- Keeps hands and sleeves out of the place where a lifting chain runs onto its sprocket, high on a gantry.
- Datum: the sprocket's axis, where it crosses the plane of the side beam's inner face.
- Beam: vertical face, its top 129 mm below the axis. It has two M5 threads 220 mm ahead of the axis, 169 and 239 mm below it.
- Chain: 32 mm wide, its middle 75 mm from the beam's face; its front run hangs 77 mm ahead of the axis.
- Sprocket hub: 120 mm in diameter, from 25 to 117 mm off the face.
- No load but its own weight and a knock during service. It must come off without touching the chain.
- Four a year for this hand.

The chain has to be covered in front and on its open side; the beam closes the other as far up as its top. One strip of 2 mm S235 with two folds does it: a 60 mm flange on the beam, a front wall 105 mm wide and a side wall running back.

The side wall stands 14 mm clear of the chain. It would meet the hub if it ran on, so it stops 70 mm ahead of the axis, 10 mm before the hub.

The hood is 340 mm high, from 279 mm below the axis to 61 mm above it. That covers the point where chain and teeth meet, level with the axis, but only from the front.

Alone, the hood does not keep every hand out. The chain closes on the teeth behind its front run, and the side wall ends 3 mm short of the chain's back edge, so fingers get in behind it, from the open top and bottom, and over the beam, which ends 129 mm below the axis. When the frame sinks, the rear run goes onto the teeth with no cover at all. The spot is 3.2 m above the floor and 2.8 m above the deck inside the gantry, out of reach from both, but not from a ladder. So the side wall carries a stick-on sign, 80 mm square, on its face away from the chain, which is flat over 113 mm: lock off the main switch before climbing up here. That wall faces into the gantry, so the designer of the gantry's side panels is asked for the same sign on the outside, below the hood and 1.6 m above the floor, for whoever sets a ladder there. The signs stop no hand by themselves: on a ladder, safety hangs on the switch being locked.

Two 6.6 mm holes take the M5 screws with some play, enough to line up a folded part. With the screws out, the hood lifts straight up.

The model, in FreeCAD:

```python
"""Right chain hood. The origin is on the floor, 3229 under the brief's datum; x points to the beam, y to the rear, z up."""

import FreeCAD as App
import Part
from FreeCAD import Vector

HOOD_Y, HOOD_SCREW_Z = -185, (2990, 3060)
LEFT = Vector(-1, 0, 0)


def folded(corners, t, length):
    """Sheet folded along a path; the metal lies to the path's left."""
    radius, points = t, corners
    runs = [(b - a).normalize() for a, b in zip(points, points[1:])]
    lefts = [Vector(-run.y, run.x, 0) for run in runs]
    mitres = [lefts[0], *((a + b) / (1 + a.dot(b)) for a, b in zip(lefts, lefts[1:])), lefts[-1]]
    behind = [p + m * t for p, m in zip(points, mitres)]
    section = Part.Face(Part.makePolygon([*points, *behind[::-1], points[0]]))
    sheet = section.extrude(Vector(0, 0, length))
    for k, (a, b) in enumerate(zip(runs, runs[1:]), 1):
        outer, inner = (points[k], behind[k]) if a.cross(b).z > 0 else (behind[k], points[k])
        for corner, r in ((outer, radius + t), (inner, radius)):
            middle = corner + Vector(0, 0, length / 2)
            sheet = sheet.makeFillet(r, [e for e in sheet.Edges if e.CenterOfMass.distanceToPoint(middle) < 0.01])
    return sheet


def drill(shape, way, mouths, d, depth):
    """Holes into a face that looks the given way; at a thread's size they are tapped."""
    return shape.cut([Part.makeCylinder(d / 2, depth, mouth, way * -1) for mouth in mouths])


# The last run is the side wall; its face away from the chain carries the lock-off sign, 80 square.
hood = folded([Vector(x, y, 2950) for x, y in ((0, HOOD_Y - 60), (0, HOOD_Y), (-105, HOOD_Y), (-105, HOOD_Y + 115))], 2, 340)
hood = drill(hood, LEFT, [Vector(-2, HOOD_Y - 35, z) for z in HOOD_SCREW_Z], 6.6, 2)

result = hood
Part.show(result)
```
